A quadcopter's body is closed from above by one flat part, which ties the four arm roots together and carries the flight controller and radio receiver.

Measured from the craft's centre:
- Arms lie at 45° to the craft's axes. Each has M2.5 threads at radius 34 on its centreline, and at radius 63, 15 either side.
- At radius 68 each arm's spine rises past the plate's edge. A notch in the spine, 7.2 wide, runs out to radius 71.5; its mouth is rounded to R1 and its end corners to R1.5.
- Each arm root has an opening between radius 38 and 59 for leads, to be left uncovered.

An arm pushes with 235 N in the plane of the part; a hard landing puts 82 N down on it. It must not short the electronics or screen the receiver. The builder needs to see which way is forward or back. Yearly need: 20,000.

The main load lies in the plane, so a flat sheet is enough. Metal or carbon sheet would conduct and screen the receiver, so I use 1.6 mm FR4, routed and drilled on a board line.

Four straight ends at radius 67.6 stop 0.4 mm short of the arm spines. From each end a tongue 6.6 wide and 3.6 long enters the notch with 0.3 mm of play all round, so the plate finds its place before the upper screws go in. These have only 0.1 mm of play a side in their holes, and it is they that line up the arms. The tongue's root has a 1.4 mm radius, which the notch's rounded mouth clears.

Between the arms the edge curves in to 47 mm from the centre, which saves weight where little load passes. Twelve 2.7 mm holes take the screws. Windows match the openings in the arm roots, a 28 x 14 window passes more leads, and 3 mm slots take ties for the electronics. A cut-out arrow points forward, its rounded tip 6.1 mm ahead of the craft's centre. An arrow to the rear would be a hazard: a flight controller's own arrow points forward, and a builder who matches the two would mount it back to front, so the craft may flip at take-off. The four arm roots are alike, so the plate also fits a quarter or half turn out; the builder sets it with the arrow toward the lower plate's front tab, the one with the holes for the battery plugs.

CAD program (CadQuery, mm):

```python
"""Top plate."""

import math

import cadquery as cq

ARM_ANGLES = (45, 135, 225, 315)
BOARD = 1.6
M25_CLEAR = 2.7
ARM_SCREW_R, ARM_NOSE_SCREW_R = 63, 34
TOP_SCREWS = ((ARM_NOSE_SCREW_R, 0), (ARM_SCREW_R, 15), (ARM_SCREW_R, -15))
TOP_END, TOP_END_HALF, TOP_WAIST = 67.6, 17.3, 47
TONGUE_W = 6.6
TONGUE_L = 3.6
ROOT_WINDOW = ((37.2, 3.8), (60, 15.5))  # corners on one side of the arm
ROOT_WINDOW_R = 2.8
SIDE_SLOT_X, SIDE_SLOT_BOW, SIDE_SLOT_L, SIDE_SLOT_W = 41.5, 0.8, 25, 5.6
TOP_WINDOW, TOP_WINDOW_Y = (28, 14), 14
SLOT_W = 3
CROSS_SLOT_FROM, CROSS_SLOT_TO, CROSS_SLOT_SHORT = 12.5, 36, 23
ARROW = ((0, -6.5), (6, 2), (0, -0.3), (-6, 2))
CABLE_WINDOW_R = 3.5


def both_sides(points):
    """A closed outline from its half on the +y side."""
    return [*points, *[(x, -y) for x, y in reversed(points)]]


def turned(point, angle):
    x, y = point
    c, s = math.cos(math.radians(angle)), math.sin(math.radians(angle))
    return (x * c - y * s, x * s + y * c)


def round_the_arms(points):
    """Points given along one arm, for all four."""
    return [turned(p, angle) for angle in ARM_ANGLES for p in points]


def root_window():
    return (
        cq.Workplane("XY")
        .polyline(both_sides(ROOT_WINDOW))
        .close()
        .extrude(BOARD)
        .edges("|Z")
        .fillet(ROOT_WINDOW_R)
    )


def side_slot():
    """The bowed slot on the +x side, with round ends."""
    radius = ((SIDE_SLOT_L / 2) ** 2 + SIDE_SLOT_BOW**2) / (2 * SIDE_SLOT_BOW)
    half_angle = math.asin(SIDE_SLOT_L / 2 / radius)
    c, s = math.cos(half_angle), math.sin(half_angle)
    half_w = SIDE_SLOT_W / 2
    end_x, end_y = SIDE_SLOT_X + SIDE_SLOT_BOW, SIDE_SLOT_L / 2
    near = (end_x - half_w * c, end_y + half_w * s)
    tip = (end_x + half_w * s, end_y + half_w * c)
    far = (end_x + half_w * c, end_y - half_w * s)
    return (
        cq.Workplane("XY")
        .moveTo(near[0], -near[1])
        .threePointArc((SIDE_SLOT_X - half_w, 0), near)
        .threePointArc(tip, far)
        .threePointArc((SIDE_SLOT_X + half_w, 0), (far[0], -far[1]))
        .threePointArc((tip[0], -tip[1]), (near[0], -near[1]))
        .close()
        .extrude(BOARD)
    )


# Edge of the top plate
corners = round_the_arms([(TOP_END, -TOP_END_HALF), (TOP_END, TOP_END_HALF)])
outline = cq.Workplane("XY").moveTo(*corners[0])
for k, angle in enumerate(ARM_ANGLES):
    outline = outline.lineTo(*corners[2 * k + 1]).threePointArc(
        turned((TOP_WAIST, 0), angle + 45), corners[(2 * k + 2) % 8]
    )
tongues = (
    cq.Workplane("XY")
    .polarArray(TOP_END, ARM_ANGLES[0], 360, 4)
    .rect(2 * TONGUE_L, TONGUE_W)
    .extrude(BOARD)
)
plate = outline.close().extrude(BOARD).union(tongues).edges("|Z").fillet(1.4)

# Windows and slots
opening = root_window()
for angle in ARM_ANGLES:
    plate = plate.cut(opening.rotate((0, 0, 0), (0, 0, 1), angle))

slot = side_slot()
plate = plate.cut(slot).cut(slot.mirror("YZ"))

top_window = (
    cq.Workplane("XY")
    .center(0, TOP_WINDOW_Y)
    .rect(*TOP_WINDOW)
    .extrude(BOARD)
    .edges("|Z")
    .fillet(CABLE_WINDOW_R)
)
plate = plate.cut(top_window)

cross_slots = (
    cq.Workplane("XY")
    .polarArray((CROSS_SLOT_FROM + CROSS_SLOT_TO) / 2, 180, 180, 3)
    .slot2D(CROSS_SLOT_TO - CROSS_SLOT_FROM, SLOT_W)
    .extrude(BOARD)
)
short_slot = (
    cq.Workplane("XY")
    .center(0, (CROSS_SLOT_SHORT + CROSS_SLOT_TO) / 2)
    .slot2D(CROSS_SLOT_TO - CROSS_SLOT_SHORT, SLOT_W, 90)
    .extrude(BOARD)
)
plate = plate.cut(cross_slots).cut(short_slot)

# The arrow points forward (-y), like the flight controller's own
arrow = cq.Workplane("XY").polyline(ARROW).close().extrude(BOARD).edges("|Z").fillet(0.5)
plate = plate.cut(arrow)

screw_holes = (
    cq.Workplane("XY")
    .pushPoints(round_the_arms(TOP_SCREWS))
    .circle(M25_CLEAR / 2)
    .extrude(BOARD)
)

result = plate.cut(screw_holes)
```
